Front plate for the console of a greenhouse sprayer. It lies on a sloping steel face, 2 mm thick, 396 mm wide and 101 mm high. Sizes are from that face's centre, right and up.

- Two switches with M12 bushes at -90 and 150, and two knobs with M10 bushes at -30 and 90.
- A 22 mm emergency stop at 30, with a 58 mm ring. All five sit 3 mm below centre.
- A charge lamp with an M8 bush at (-152, -22).
- A snap-in voltmeter at (-152, 18), body 44.6 x 25.6 mm, in a window of 45 x 26 mm in the steel. Its barbs sit 3.5 mm behind its rim, spread to 46 mm and must catch behind the steel.
- The controls' own nuts clamp through both sheets.
- Wet gloves and spray; 60 a year.

The voltmeter settles the thickness. Its barbs catch 3.5 mm behind the rim and the steel takes 2 mm, so this plate is 1 mm thick. A 1.5 mm plate would leave no room for paint: at about 0.07 mm on each of the four faces, the two sheets would come to 3.8 mm and the barbs would miss their catch by 0.3 mm. With this plate at 1 mm the two come to 3.3 mm, with 0.2 mm to spare. The barbs must pass it and catch only behind the steel, so its window is 46.4 mm wide where the steel's is 45.

The plate carries no load, and seven openings mean many cut edges in the wet. Aluminium 5052 doesn't rust there if the paint chips. It is laser-cut flat.

At 388 x 92 mm it stays 4 mm inside the face at each side and a little more above and below, clear of the bends. The corners are rounded 2 mm for gloves.

Round holes are 0.5 mm over their bushes: 12.5, 10.5, 22.5 and 8.5 mm. That lets both sheets line up, and the controls' nuts hold the plate without screws of its own.

The part in build123d (millimetres):

```python
"""Panel."""

import math
from build123d import *

PANEL_W = 388
PANEL_H = 92
PANEL_T = 1  # with 2 of steel and the paint it stays under the voltmeter's 3.5
CONTROL_PITCH, CONTROL_V, STOP_U = 60, -3, 30
KNOB_US, SWITCH_US = [[STOP_U + s * k * CONTROL_PITCH for s in (-1, 1)] for k in (1, 2)]
DISPLAY_AT, DISPLAY_CUT, LAMP_AT = (-152, 18), (45, 26), (-152, -22)
CUT = Mode.SUBTRACT


def outline(points):
    """A face through points (u, v). A third number rounds that corner; "arc" marks a point in the middle of an arc."""
    spots, runs = [Vector(*p[:2]) for p in points], []
    for k, p in enumerate(points):
        here, before, after = spots[k], spots[k - 1], spots[(k + 1) % len(spots)]
        if len(p) == 2 or not p[2]:
            runs.append([here])
        elif p[2] == "arc":
            runs.append([before, here, after])
        else:
            a, b = (before - here).normalized(), (after - here).normalized()
            half = math.radians(a.get_angle(b)) / 2
            runs.append([here + a * p[2] / math.tan(half), here + (a + b).normalized() * (p[2] / math.sin(half) - p[2]), here + b * p[2] / math.tan(half)])
    edges = []
    for run, following in zip(runs, runs[1:] + runs[:1]):
        if len(run) == 3:
            edges.append(Edge.make_three_point_arc(*run))
        if (following[0] - run[-1]).length > 1e-6:
            edges.append(Edge.make_line(run[-1], following[0]))
    return Face(Wire(edges))


def window(u0, u1, v0, v1, r=0):
    return outline([(u0, v0, r), (u1, v0, r), (u1, v1, r), (u0, v1, r)])


def pad(plane, face, amount, mode=Mode.ADD):
    with BuildSketch(plane) as sketch:
        add(face)
    extrude(sketch.sketch, amount, dir=plane.z_dir, mode=mode)


def holes(plane, points, d, depth=10):
    """Holes at points of a plane, depth to either side of it."""
    with Locations(*[plane.location * Pos(*p) for p in points]):
        Hole(d / 2, depth)


def block(w, h, start, end, at=(0, 0), r=0, mode=Mode.ADD):
    pad(Plane.XY.offset(start), window(at[0] - w / 2, at[0] + w / 2, at[1] - h / 2, at[1] + h / 2, r), end - start, mode)


def control_holes(plane, ease=0):
    for points, d in (([(u, CONTROL_V) for u in SWITCH_US], 12.5), ([(u, CONTROL_V) for u in KNOB_US], 10.5), ([(STOP_U, CONTROL_V)], 22.5), ([LAMP_AT], 8.5)):
        holes(plane, points, d, 5)  # IEC 60947 22.5 for the stop button
    u, v = DISPLAY_AT
    pad(plane.offset(-5), window(u - DISPLAY_CUT[0] / 2 - ease, u + DISPLAY_CUT[0] / 2 + ease, v - DISPLAY_CUT[1] / 2, v + DISPLAY_CUT[1] / 2), 10, CUT)


with BuildPart() as part:
    block(PANEL_W, PANEL_H, 0, PANEL_T, r=2)
    control_holes(Plane.XY, 0.7)  # the voltmeter's barbs pass here and catch behind the steel

result = part.part
```
